Side skin for a field robot's steel frame, 308 mm high. Datum: the middle of the panel, x to the rear, y up, in mm.

- Frame tubes, 25 wide: centred at y = -140 and 139.5. End posts: centred at x = ±511, outer faces at ±523.5.
- Axles, 25 in diameter: at (±350, -54), each with four M10 bearing bolts on a 70 square, under 20 washers.
- End-panel fixings on the posts: a nut flange of 13 at (±511, -109), and a nut body of 9 set through panel and post at (±511, 139.5).
- Battery vent M40 at (260, 99); charge socket M20 at (-60, 103).
- Spanner access to motor bolts at (7, -14), (107, -14), (57, 36) and (57, -64), and to an idler nut at (-72, -64), some 100 behind the sheet. A screwed cover closes it. As the chains are adjusted, the motor slides up to 6 either way along x, and the idler nut moves between y = -34 and -104.

It carries no load but the clamp of the bearing bolts, which hold it between their washers and the frame's bearing plates. Mud and spray hit it. 20 a year.

A flat sheet with many holes suits the laser, and 1.5 mm 5052 aluminium, powder-coated, is light and stands the wet. The panel is 1,042 × 308 mm and ends 2.5 mm short of the posts' outer faces.

Eight rivets, at x = ±160 and ±460 on both tubes, locate it. Nothing else may fight them, so the bearing bolts get 14 mm holes, which their washers still cover. The lower post holes are 15 mm, to clear the nuts' flanges. The upper ones are 10 mm, for nuts set through panel and post together.

The bearing bolts clamp the sheet on the ring between a 20 mm washer and a 14 mm hole, 160 mm². At full torque a class 8.8 bolt pulls about 30 kN and would press 185 MPa on it, above the sheet's least yield of 160 MPa. So these bolts are tightened to 35 N m, which gives about 18 kN and 110 MPa. The powder coat is masked under the washers and behind them, since it would creep and slacken the bolts. The bare spots are 25 mm across, as a washer can sit some 2 mm off the middle of its hole.

One opening of 244 × 164 mm, centred at (0, -27), reaches all five fasteners, with at least 15 mm round each centre where the brief places them. Chain adjustment can bring a motor bolt to 9 mm from the edge, and the idler nut to 5 mm. The idler's socket then goes in higher up and is lowered behind the sheet; on a 16 mm extension it leans less than 2°, which a socket allows. Six 9 mm holes round it take rivet nuts for the cover. The lower row, at y = -120, just clears the frame tube behind.

CAD program (FreeCAD, mm):

```python
"""Left panel."""

import FreeCAD as App
import Part
from FreeCAD import Vector

# threads: major diameter, pitch, tap drill, clearance drill
SOCKET_THREAD = (20, 1.5, 18.5, 20.5)
VENT_THREAD = (40, 1.5, 38.5, 40.5)
BODY_L = 1050
BELLY_Z, DECK_Z = 140, 450
PANEL_T, DECK_T = 1.5, 2
GASKET_GAP = 2
PANEL_H = DECK_Z - DECK_T - BELLY_Z
PANEL_MID_Z = BELLY_Z + PANEL_H / 2
TUBE = 25
FRAME_Y = BODY_L / 2 - PANEL_T
FRAME_Z0, FRAME_Z1 = BELLY_Z + PANEL_T, DECK_Z - DECK_T - GASKET_GAP
END_Y = FRAME_Y - TUBE / 2
LOW_Z, HIGH_Z = FRAME_Z0 + TUBE / 2, FRAME_Z1 - TUBE / 2
RIVET_HOLE = 4.2
SIDE_RIVET_YS = (-460, -160, 160, 460)
SIDE_PANEL_L, BEARING_BOLT_HOLE = 1042, 14  # a side panel laps the corner posts, and is located by its rivets alone
RIVET_NUT = {6: (9, 13, 13), 8: (11, 15, 15)}  # body, flange, depth of the thread under the flange
HOOK_Z = 185
HOOK_NUT_HOLE = 15
END_NUT_HOLE = 10  # the bolt's rivet nut is set through side panel and post, so that the end panel is clamped on its flange
HATCH_Z = 267
HATCH_R = 10
OPENING_W = 244
OPENING_H = 164
HATCH_HOLES = [(y, j * 93) for y in (-100, 0, 100) for j in (-1, 1)]
AXLE_Y = 350
TYRE_D = 480
AXLE_Z = TYRE_D / 2
UCF_PITCH = 70
UCF_HOLES = [(i * UCF_PITCH / 2, j * UCF_PITCH / 2) for i in (-1, 1) for j in (-1, 1)]
AXLE_HOLE = 34
BATTERY_Y = -260
OUTLET_VENT_Z = 393
KEY_Y, KEY_Z = -60, 397  # key switch on the right, between the tyres; the charge socket is its counterpart on the left


def holes(d, spots):
    return [Part.makeCylinder(d / 2, PANEL_T + 2, Vector(y, z - PANEL_MID_Z, -1)) for y, z in spots]


def side_panel(forward, switch):
    """forward: the sign of x that points to the robot's front; switch: the thread of what stands above the hatch."""
    panel = Part.makeBox(SIDE_PANEL_L, PANEL_H, PANEL_T, Vector(-SIDE_PANEL_L / 2, -PANEL_H / 2, 0))

    cuts = holes(RIVET_HOLE, [(y, z) for y in SIDE_RIVET_YS for z in (LOW_Z, HIGH_Z)])
    cuts += holes(HOOK_NUT_HOLE, [(y, HOOK_Z) for y in (-END_Y, END_Y)])
    cuts += holes(END_NUT_HOLE, [(y, HIGH_Z) for y in (-END_Y, END_Y)])
    cuts += holes(VENT_THREAD[3], [(forward * BATTERY_Y, OUTLET_VENT_Z)])
    cuts += holes(switch[3], [(KEY_Y, KEY_Z)])
    for axle_y in (-AXLE_Y, AXLE_Y):
        cuts += holes(AXLE_HOLE, [(axle_y, AXLE_Z)])
        cuts += holes(BEARING_BOLT_HOLE, [(axle_y + y, AXLE_Z + z) for y, z in UCF_HOLES])

    opening = Part.makeBox(OPENING_W, OPENING_H, PANEL_T + 2,
                           Vector(-OPENING_W / 2, HATCH_Z - PANEL_MID_Z - OPENING_H / 2, -1))
    corners = [e for e in opening.Edges if e.BoundBox.ZLength > PANEL_T]
    cuts.append(opening.makeFillet(HATCH_R, corners))
    cuts += holes(RIVET_NUT[6][0], [(y, HATCH_Z + z) for y, z in HATCH_HOLES])

    return panel.cut(cuts)


result = side_panel(-1, SOCKET_THREAD)
Part.show(result)
```
